The front cover of a small research rover's body. It closes the open front end and houses a computer.

Positions are x forward from the middle of the wheelbase, y from the centre line, z above the ground, in mm.

- Body: open end at x = 172, inner side faces at y = ±133, floor top at z = 78. From x = 162 backwards, a 4 mm plate lines the lower part of each side wall.
- Above: the flat underside of a sensor housing at z = 221, reaching forward to about x = 250 at the centre, with M4 threads at x = 226, y = ±45.
- Inside: a computer, 140 wide, from x = 178 to 212 and z = 84 to 170, 0.4 kg. It stands on a separate 2 mm floor plate at z = 82 to 84, which becomes one with this part and is held to the body from below.
- The cover must come off forwards for service, with a screwdriver only.
- Light knocks from furniture; dry use.
- 200 a year.

The cover has to wrap a 140 mm wide computer, meet a 266 mm wide body and hang from the housing above. A strip of 2 mm 5052, laser-cut and folded, does this without tooling.

Four upright folds give a flat front 150 mm wide at x = 217, two slanted cheeks and two short side flanges. The front's inner face is at x = 215, 3 mm ahead of the computer. The flanges reach 9 mm inside the body's walls, to locate the sides without screws. Their outer faces, at y = ±132.3, leave 0.7 mm to spare on each side. The coats on flange and wall, up to 0.1 mm each, take 0.2 mm of that, and the folded widths of cover and body, each good to about ±0.5 mm, can take the other 0.5 mm a side. With a gap of only 0.2 mm, the coats alone would use it up and the cover could jam. The cheeks follow the flanges inwards, so the floor plate's designer is asked to cut that plate 0.4 mm narrower on each side at its rear edge, tapering to nothing at the front.

The fifth fold turns a 120 mm wide brow forwards under the sensor housing. Its two 4.8 mm holes lie 9 mm ahead of the front face, so a screwdriver reaches them from below, outside the cover. Reliefs at the brow's ends keep that fold from tearing the front. The lower edge at z = 82 is level with the floor plate, which is welded in before powder coating.

The model, in CadQuery:

```python
"""Nose."""

import cadquery as cq

SHEET = 2
BEND_R = 2
NEST_GAP = 0.2  # between the brow and the housing above
SIDE_GAP = 0.7  # between a side flange and the body's wall; room for two coats and the tolerance on both folded widths
M4_CLEAR = 4.8
TUB_HALF = 135
BAND_Z = 221
INNER_HALF = TUB_HALF - SHEET - SIDE_GAP
NOSE_X, NOSE_HALF, NOSE_Z, NOSE_CORNER, NOSE_FLANGE_X = 217, 75, 82, 174, 163
NOSE_BROW = (234, 60)
BROW_SCREW = (226, 45)


def both(x, y):
    return [(x, -y), (x, y)]


def inset(points, t):
    """The line that runs t to the left of an open polyline."""
    ways = [(cq.Vector(b) - cq.Vector(a)).normalized() for a, b in zip(points, points[1:])]
    lefts = [cq.Vector(-w.y, w.x) for w in ways]
    shifted = [cq.Vector(p) + (m + n) * (t / (1 + m.dot(n))) for p, m, n in zip(points, lefts[:1] + lefts, lefts + lefts[-1:])]
    return [(p.x, p.y) for p in shifted]


def folded(points, t=SHEET, r=BEND_R):
    """Section of a sheet that lies to the left of a polyline and is bent at its corners."""
    inner = inset(points, t)
    section = cq.Sketch().polygon([*points, *inner[::-1], points[0]])
    for a, b, c, d in zip(points, points[1:], points[2:], inner[1:]):
        left = (cq.Vector(b) - cq.Vector(a)).cross(cq.Vector(c) - cq.Vector(b)).z > 0
        section.reset().vertices(cq.selectors.NearestToPointSelector((*b, 0))).fillet(r + t * left)
        section.reset().vertices(cq.selectors.NearestToPointSelector((*d, 0))).fillet(r + t * (not left))
    return section.reset()


def nose_line():
    right = [(NOSE_FLANGE_X, -INNER_HALF), (NOSE_CORNER, -INNER_HALF), (NOSE_X, -NOSE_HALF)]
    return right + [(x, -y) for x, y in right[::-1]]


top = BAND_Z - NEST_GAP
nose = cq.Workplane("XY", origin=(0, 0, NOSE_Z)).placeSketch(folded(nose_line())).extrude(BAND_Z - NOSE_Z - 0.5)

# bend reliefs
nose = nose.cut(cq.Workplane("XY", origin=(NOSE_X, 0, top)).box(3 * SHEET, 2 * (NOSE_BROW[1] + SHEET), 12))

brow = (
    cq.Workplane("XZ")
    .placeSketch(folded([(NOSE_X, top - 6), (NOSE_X, top - SHEET), (NOSE_BROW[0], top - SHEET)]))
    .extrude(NOSE_BROW[1], both=True)
)
screws = cq.Workplane("XY", origin=(0, 0, top)).pushPoints(both(*BROW_SCREW)).circle(M4_CLEAR / 2).extrude(-SHEET)

result = nose.union(brow).cut(screws)
```
